Every aileron, rudder and elevator of a drone turns on a 3 mm aluminium wire, carried by brackets like this one at 16 places; with 100 aircraft a year that makes 1,600. The bracket stands on a 3 mm plywood spar whose rear face is 13 mm ahead of the wire. It reaches into a slot in the moving surface, at least 6 mm wide, which it may share with a 3 mm control lever and whose floor lies 5.5 mm behind the wire. The surface swings 25° each way. A stalled servo pulls or pushes the bracket by 110 N fore and aft, and air load adds 15 N up or down. Rain reaches it, and nobody will oil it.

At 1,600 a year the bracket should be one flat profile. I laser-cut it from 2 mm phenolic laminate, which does not rust and glues well to plywood. With the 3 mm lever it leaves 1 mm free in the slot. Only the eye is drilled afterwards, to 3.1 mm, so that it is round and the wire turns freely.

The eye is 8 mm across. Its 4 mm radius clears the slot's floor by 1.5 mm at any angle. Beside the hole 9.8 mm² remain, so 110 N makes 11 MPa.

From the eye the plate widens to 12 mm at the spar. A 6 mm tongue goes on through the spar and 4 mm beyond, and the shoulders on both sides bear on the wood and set the distance to the wire. The air load's 15 N at 13 mm bends the tongue by 16 MPa.

The model, in FreeCAD:

```python
"""Hinge bracket."""

import FreeCAD as App
import Part
from FreeCAD import Vector

PLY = 4
SPAR_GAP = 13
HINGE_EYE = 3.1
HINGE_T = 2
HINGE_TENON = 6


def sheet(thickness):
    """Flat pieces lie about their middle plane."""
    return -thickness / 2


z = sheet(HINGE_T)
tenon_end = -SPAR_GAP - (2 * PLY + 6) / 2

outline = Part.makePolygon([
    Vector(0, 4, z),
    Vector(-SPAR_GAP, 6, z),
    Vector(-SPAR_GAP, HINGE_TENON / 2, z),
    Vector(tenon_end, HINGE_TENON / 2, z),
    Vector(tenon_end, -HINGE_TENON / 2, z),
    Vector(-SPAR_GAP, -HINGE_TENON / 2, z),
    Vector(-SPAR_GAP, -6, z),
    Vector(0, -4, z),
])
nose = Part.Arc(Vector(0, -4, z), Vector(4, 0, z), Vector(0, 4, z)).toShape()

bracket = Part.Face(Part.Wire(outline.Edges + [nose])).extrude(Vector(0, 0, HINGE_T))
eye = Part.makeCylinder(HINGE_EYE / 2, HINGE_T + 2, Vector(0, 0, z - 1))

result = bracket.cut(eye)
Part.show(result)
```
